In a robot's base, the motors' cable plugs into a square connector that must draw out together with the cable entry plate. This part holds the connector on the back of that plate.

- Datum: the plate's back face and the middle between two M4 studs, which are 20 mm apart, one above the other, and stand out 5.6 mm.
- The fixed socket is 25 × 25 mm and 20 mm deep. Its mouth faces the plate from 59 mm away, level with the studs' middle.
- The socket's mounting side lies 10 mm sideways of the studs' line. It has two M3 threads 14 mm apart, 10 mm behind the mouth.
- The plug is 20 mm long and is pulled off toward the plate by hand, with up to 100 N.
- Dry interior; 400 a year.

Socket and plate stand at right angles, so one strip with one bend joins them: laser-cut 1.9 mm DC01 steel, zinc plated.

The long side reaches past the mouth to the socket's far end and carries it on two 3.4 mm holes. The short leg, 17.5 mm high overall, takes the studs in 4.5 mm holes. It turns toward the socket's side, so the studs lie behind the connector and the pull is nearly in line with them. Between mouth and leg there are 57 mm, of which the plug takes 20. The rest is for its cores and for pulling it off.

The strip is 36 mm wide. A pull of 100 N acts 13.5 mm from the sheet's middle, and through the two screw holes that gives 1,350/(29.2 × 1.9²/6) = 77 MPa, which mild steel stands. The inside bend radius is 3 mm and the free corners are rounded.

CAD program (build123d, mm):

```python
"""Connector bracket. x = 0 is the socket's mouth, and x = -59 the plate's back face; y = 0 is the middle between the studs;
z = 0 is the long side's outer face, and the studs' line lies at z = 11.9."""

import math
from typing import NamedTuple
from build123d import *

LEAD_IN = 0.5  # at the mouth of every seat
SEAM = 1.0
THIN_SHEET = 1.9
ENTRY_X = 104
BOARD_ROUND = 3
POWER_X = 46
POWER_Y = 29
POWER_HALF = 20
POWER_BRACKET_W, POWER_FOOT, POWER_STUD_Y, POWER_STUD_PITCH = 36, 17.5, 19, 20
BEND_R = 3
UP = (0, 0, 1)
CLEARANCE = {3: 3.4, 4: 4.5, 5: 5.5, 6: 6.6, 8: 9, 12: 14}


def both_sides(half):
    return [*half, *((x, -y, *rest) for x, y, *rest in reversed(half) if y)]


def rounded(rows, inset=0):
    """A face on XY through the corners (x, y) or (x, y, radius); a convex one may be inset."""
    points, bends = [Vector(*row[:2]) for row in rows], []
    for k, row in enumerate(rows):
        a, b = (points[k] - points[k - 1]).normalized(), (points[(k + 1) % len(rows)] - points[k]).normalized()
        half, inward = math.radians(a.get_angle(b)) / 2, (b - a).normalized()
        r = max(row[2] - inset, 1.5 * bool(inset)) if len(row) > 2 else 0
        c = points[k] + inward * (inset / math.cos(half))
        bends.append((c - a * r * math.tan(half), c + inward * r * (1 / math.cos(half) - 1), c + b * r * math.tan(half)))
    edges = []
    for k, (start, middle, end) in enumerate(bends):
        if (start - bends[k - 1][2]).length > 1e-6:
            edges.append(Edge.make_line(bends[k - 1][2], start))
        if (end - start).length > 1e-6:
            edges.append(Edge.make_three_point_arc(start, middle, end))
    face = Face(Wire(edges))
    return face if face.normal_at().Z > 0 else -face


def plan(half, z=0, inset=0, turn=0, size=1):
    """A symmetric outline, lying at height z."""
    return rounded([tuple(v * size for v in row) for row in both_sides(half)], inset).moved(Location((0, 0, z), (0, 0, turn)))


def section(rows, x=0, y=0):
    """A face in the upright plane through (x, y); its corners are (radius, z) or (radius, z, fillet)."""
    return rounded(rows).moved(Location((x, y, 0), (90, 0, 0)))


def oblong(length, width, radius, x=0, y=0, z=0):
    spots = [(x + i * length / 2, y + j * width / 2, radius) for i, j in ((1, 1), (-1, 1), (-1, -1), (1, -1))]
    return rounded(spots).moved(Location((0, 0, z)))


def disc(d, x=0, y=0):
    return Face(Wire.make_circle(d / 2)).moved(Location((x, y, 0)))


def hole_section(h):
    r, small, deep = h.d / 2, h.drill_d / 2, h.drill_depth
    if h.kind == "sink":
        return [(0, -1), (r + 1, -1), (0, r)]
    mouth = [(0, -0.01), (r + LEAD_IN + 0.01, -0.01), (r, LEAD_IN)] if h.kind == "seat" else [(0, -0.01), (r, -0.01)]
    if h.through or h.kind in ("spot", "pocket", "seat"):
        return [*mouth, (r, h.depth + 0.01 * h.through), (0, h.depth + 0.01 * h.through)]
    step = [(small, h.depth), (small, deep)] if deep > h.depth else []
    return [*mouth, (r, h.depth), *step, (0, deep + small * math.tan(math.radians(20)))]


def drill(*groups):
    """Takes the holes out of the part that is being built."""
    for h in groups:
        cutter = Solid.revolve(section(hole_section(h)), 360, Axis.Z)
        add([cutter.moved(Plane(point, z_dir=h.way).location) for point in h.at], mode=Mode.SUBTRACT)


def pierced(outline, *holes):
    """An outline less round holes, given as (diameter, points)."""
    return outline.cut(*(disc(d, x, y) for d, points in holes for x, y, *_ in points)).face()


class Angle(NamedTuple):
    """Sheet with one bend: the flat on z = 0, the leg as it lies along x from the bend, and how far toward -x its inner face stands."""
    flat: Face
    leg: Face
    reach: float
    width: float
    t: float


def bent(angle, *holes):
    outer = BEND_R + angle.t
    with BuildPart() as piece:
        extrude(angle.flat, angle.t, UP)
        revolve(oblong(angle.t, angle.width, 0, -angle.reach - angle.t / 2, 0, outer), Axis((BEND_R - angle.reach, 0, outer), (0, -1, 0)), 90)
        extrude(angle.leg.moved(Plane((-angle.reach, 0, outer), x_dir=UP, z_dir=(-1, 0, 0)).location), angle.t, (-1, 0, 0))
        drill(*holes)
    return piece.part


POWER_SCREWS = [(POWER_HALF / 2, side * 7) for side in (1, -1)]  # from the connector's parting, into its socket


def power_bracket():
    """Carries the motors' connector on the back of the entry plate."""
    reach, outer, w = ENTRY_X + SEAM - THIN_SHEET - POWER_X, BEND_R + THIN_SHEET, POWER_BRACKET_W / 2
    web = pierced(plan([(BEND_R - reach, w, 0), (POWER_HALF, w, BOARD_ROUND)]), (CLEARANCE[3], POWER_SCREWS))
    foot = pierced(plan([(0, w, 0), (POWER_FOOT - outer, w, BOARD_ROUND)]), (CLEARANCE[4], both_sides([(POWER_Y - POWER_STUD_Y - BEND_R, POWER_STUD_PITCH / 2)])))
    return Angle(web, foot, reach, POWER_BRACKET_W, THIN_SHEET)


result = bent(power_bracket())
```
